- Seals a greased universal joint between two sections of a pipeline inspection pig: grease in, grit out.
- Datum: the joint's centre, with plus toward the tow link.
- On the yoke side it seats on a neck of 86 mm diameter from −66 to −54 mm, which widens to 88 mm at −53. A flange face stands at −66.
- On the link side it seats on a plain 88 mm cylinder, fully round from +43.3 mm on.
- The joint bends up to 35° in any direction, and up to about 28° in a pipe bend.
- Line pressure, up to 100 bar, stands on both sides. Oil or gas is outside.
- It must slide along the link at assembly to bare the joint.
- A ring of 51 mm inside radius surrounds it from −53 to −39 mm.
- 60 a year.

With pressure equal on both sides, this is a dirt sleeve and needs no strength against 100 bar. NBR stands oil and grease.

I choose a smooth sleeve. A bellows would have only 4 mm for its folds under the 51 mm ring, and they could catch when it is slid along the link. At 35° the outside must grow by 44 × 0.61 = 27 mm over roughly 100 mm, about a quarter of its length, which soft rubber takes.

The boot is 125.7 mm long with a 3.4 mm wall. Its bores are 85.2 and 87.2 mm, 0.8 mm under their seats, so it grips by itself. The narrow cuff ends 0.3 mm from the flange, and a bead 2 mm high at its edge keeps a clamping band from slipping off. The other end runs on to +60 mm for a second band on the round part of the link.

It is pressed in one piece without a seam. The bore only widens toward the link end, so the core draws out there.

The part in OpenSCAD (millimetres):

```openscad
// Boot.

$fn = 180;

JOINT_R = 44;
YOKE_LEN = 80;  // joint centre to mounting face
FLANGE_T = 14;
NECK_R = 43;
NECK_LEN = 12;
BOOT_WALL = 3;
BOOT_GRIP = 0.4;
BOOT_CUFF = 11.7;
BOOT_BEAD = 2;
BOOT_END = 60;
NECK_AT = FLANGE_T + NECK_LEN / 2 - YOKE_LEN;

// Outer and inner line of the boot, from its cuff on the yoke's neck to its end on the link.
module boot_profile() {
    neck = NECK_AT + NECK_LEN / 2;
    edge = neck - BOOT_CUFF;
    shoulder = neck + JOINT_R - NECK_R;
    cuff = NECK_R + BOOT_WALL;
    outer = JOINT_R + BOOT_WALL;
    inner = JOINT_R - BOOT_GRIP;  // stretched by 1%

    polygon([
        [cuff + BOOT_BEAD, edge],
        [cuff + BOOT_BEAD, edge + BOOT_BEAD],
        [cuff, edge + BOOT_BEAD],
        [cuff, neck],
        [outer, shoulder],
        [outer, BOOT_END],
        [inner, BOOT_END],
        [inner, shoulder],
        [NECK_R - BOOT_GRIP, neck],
        [NECK_R - BOOT_GRIP, edge]
    ]);
}

rotate_extrude() boot_profile();
```
